An oven door is balanced by springs. On each side a link joins the door's arm to a spring lever. Sizes are from the arm pin, along the link.

- Two 6 mm hardened pins, 91.0 apart. On each, 3.5 mm is free between thrust washer and retaining ring.
- Pull: 312 N with the door open, 3.1 kN if someone leans on it and one hinge takes it all.
- With the door shut, the right link's far end must press a switch plunger, 8 across, on the link's own line at 121.
- A round screw head, 8.5 across, stands on the door's arm in the link's plane. With the door shut its centre is 13.8 along and 10.0 off the link's line. They must not touch.
- 200 openings a day, greasy air.
- 4,000 a year.

The screw head decides the shape. Its edge is 10.0 - 4.25 = 5.75 mm from the link's line. A bar as wide as the 14 mm eyes would need 7 and hit it, so the bar narrows to 8 mm between the eyes and clears it by 1.75.

The part is laser cut from 3 mm wear plate of 450 HB, which leaves 0.5 mm of side play on the pins. At 3.1 kN the eye carries 3,100/((14 - 6.1) x 3) = 131 MPa and the bar 129 MPa, so narrowing costs nothing. The pins press on the eyes with 172 MPa, and that with the daily duty is the case for hard plate. The holes are reamed to 6.1.

Past the second eye the bar runs on as a tail with a round end, which reaches 121 and meets the plunger. Corners beside the eyes are rounded to 4 mm. Zinc plating keeps rust off. Steel this hard takes up hydrogen in the plating bath and can crack later, so the links are baked at 200 °C for 18 hours, starting within four hours of plating. The plate keeps its hardness at that heat.

The part in FreeCAD (millimetres):

```python
"""Hinge link."""

import math

import FreeCAD as App
import Part
from FreeCAD import Vector

PLATE = 3
PIN_HOLE = 6.1
ARM_PIN = (-27, 117)
LINK_PIN = (62, 136)
LINK_L = math.dist(ARM_PIN, LINK_PIN)
LINK_W, LINK_EYE, LINK_TAIL = 8, 14, 26

EYES = [Vector(0, 0, -PLATE / 2), Vector(LINK_L, 0, -PLATE / 2)]

# straight bar with a round tail
z = -PLATE / 2
r = LINK_W / 2
end = LINK_L + LINK_TAIL
p1, p2 = Vector(0, -r, z), Vector(end, -r, z)
p3, p4 = Vector(end, r, z), Vector(0, r, z)
outline = Part.Wire([
    Part.LineSegment(p1, p2).toShape(),
    Part.Arc(p2, Vector(end + r, 0, z), p3).toShape(),
    Part.LineSegment(p3, p4).toShape(),
    Part.LineSegment(p4, p1).toShape(),
])
bar = Part.Face(outline).extrude(Vector(0, 0, PLATE))

eyes = [Part.makeCylinder(LINK_EYE / 2, PLATE, p) for p in EYES]
link = bar.multiFuse(eyes).removeSplitter()

# corners where the eyes meet the straight sides of the bar
eye_corners = [
    e for e in link.Edges
    if abs(e.CenterOfMass.z) < 1e-6
    and 0 < e.CenterOfMass.x < LINK_L + LINK_EYE / 2
]
link = link.makeFillet(LINK_W / 2, eye_corners)

for p in EYES:
    link = link.cut(Part.makeCylinder(PIN_HOLE / 2, PLATE, p))

result = link
Part.show(result)
```
